- Closes the outside of a robot vacuum's drive wheel and hides the screw that holds the wheel
- Datum: the wheel's outer face on its axis, depths inward, mm
- Rim bore: radius 26.3; web at depth 5.5
- Three catches in the bore, each 6 wide, 120° apart: inner radius 25.85, flat underside at depth 3.2
- Behind each catch the web has a window through which a tool can push
- Screw head on the axis: 4 across, its top at depth 3.9
- Goes on by hand; must come off again undamaged to reach the screw
- May stand proud of the wheel by 1 at most
- Make 100,000 a year

The disc has to snap in and still come out, so its edge must give. It is an injection moulding of polypropylene homopolymer with a face 1.5 mm thick, about 1.2 mm on the slopes of its dish, and a skirt only 1 mm thick.

A bead at radius 26.25 catches 0.4 mm behind the three catches. It is ramped both ways. The lower ramp leads it in, and the upper one, 0.45 mm over 0.8 mm, lets it ride out when pushed through the windows. The forces to fit and remove it are still to be tested.

The skirt is too short for ABS. From the face to the bead it is 2.75 mm long, so giving 0.4 mm strains its root by 1.5 × 1 × 0.4 / 2.75² = 8% if the face stays stiff, and by some 4% if the face gives as much as the skirt. ABS yields near 2.5%, so a disc of ABS could whiten or crack when it is fitted or taken off. Polypropylene homopolymer yields only at about 9%, so it bears even the 8%, though with little to spare. It shrinks by about 1.5% in the mould, some three times as much as ABS, and the mould is cut for that.

The skirt's foot stands on the web, so a knock on the face goes into the wheel and not into the catches. The middle is 0.3 mm proud, and a ring-shaped dish 2.4 mm deep runs round it. The underside clears the screw's head by 2.7 mm.

The mould parts on the bead, and the gate is there too, hidden by the rim. The bead has only 0.05 mm of room in the bore, and a gate's stub stands out further than that. So the bead has a notch 3 mm wide and 0.4 mm deep at the gate, which gives the stub 0.45 mm of room. The notch is narrower than a catch, so the disc still holds at any angle.

CAD program (FreeCAD, mm):

```python
"""Wheel disc, of polypropylene homopolymer. z runs outward from the wheel's inner face; the brief's datum, the outer face, is at z = WHEEL_W."""

import math

import FreeCAD as App
import Part
from FreeCAD import Vector

WHEEL_W = 16
DISC_R = 25.8
BEAD = 0.45
WEB_Z = 9
WEB_T = 1.5
CATCH_Z = WEB_Z + WEB_T + 2.3
DISC_SKIRT, BEAD_LAND = 1, 0.5  # the skirt gives at the catches, and its bead is ramped both ways: the disc comes off for the wheel's screw
GATE_W, GATE_DEEP = 3, 0.4  # notch in the bead, which keeps the gate's stub clear of the rim's bore

foot, dish, t = WEB_Z + WEB_T, WHEEL_W - 2.4, 1.5
face = [(0, WHEEL_W + 0.3), (9.3, WHEEL_W + 0.3), (13, dish), (19.5, dish), (23.3, WHEEL_W), (DISC_R - 0.04, WHEEL_W)]
section = [*face, (DISC_R, CATCH_Z), (DISC_R + BEAD, foot + 1.5), (DISC_R + BEAD, foot + 1.5 - BEAD_LAND), (DISC_R - 0.2, foot), (DISC_R - DISC_SKIRT, foot),
           (DISC_R - DISC_SKIRT - 0.1, WHEEL_W - t), *[(r, z - t) for r, z in face[-2::-1]]]
points = [Vector(r, 0, z) for r, z in section]

edges = []
last = points[0]
for before, p, after in zip(points, points[1:], points[2:] + points[:1]):
    if 1 < p.x < 23.5:
        radius = 1.8
    elif p.x > DISC_R - 0.1 and p.z > CATCH_Z + 1:
        radius = 0.8
    else:
        edges.append(Part.LineSegment(last, p).toShape())
        last = p
        continue
    # rounded corner: an arc tangent to both sides
    a = (before - p).normalize()
    b = (after - p).normalize()
    half = a.getAngle(b) / 2
    start = p + a * (radius / math.tan(half))
    end = p + b * (radius / math.tan(half))
    middle = p + (a + b).normalize() * (radius / math.sin(half) - radius)
    edges.append(Part.LineSegment(last, start).toShape())
    edges.append(Part.Arc(start, middle, end).toShape())
    last = end
edges.append(Part.LineSegment(last, points[0]).toShape())

disc = Part.Face(Part.Wire(edges)).revolve(Vector(0, 0, 0), Vector(0, 0, 1), 360)

# the gate's notch
notch = Part.makeBox(2 * GATE_DEEP, GATE_W, CATCH_Z - foot, Vector(-DISC_R - BEAD - GATE_DEEP, -GATE_W / 2, foot))
disc = disc.cut(notch)

result = disc
Part.show(result)
```
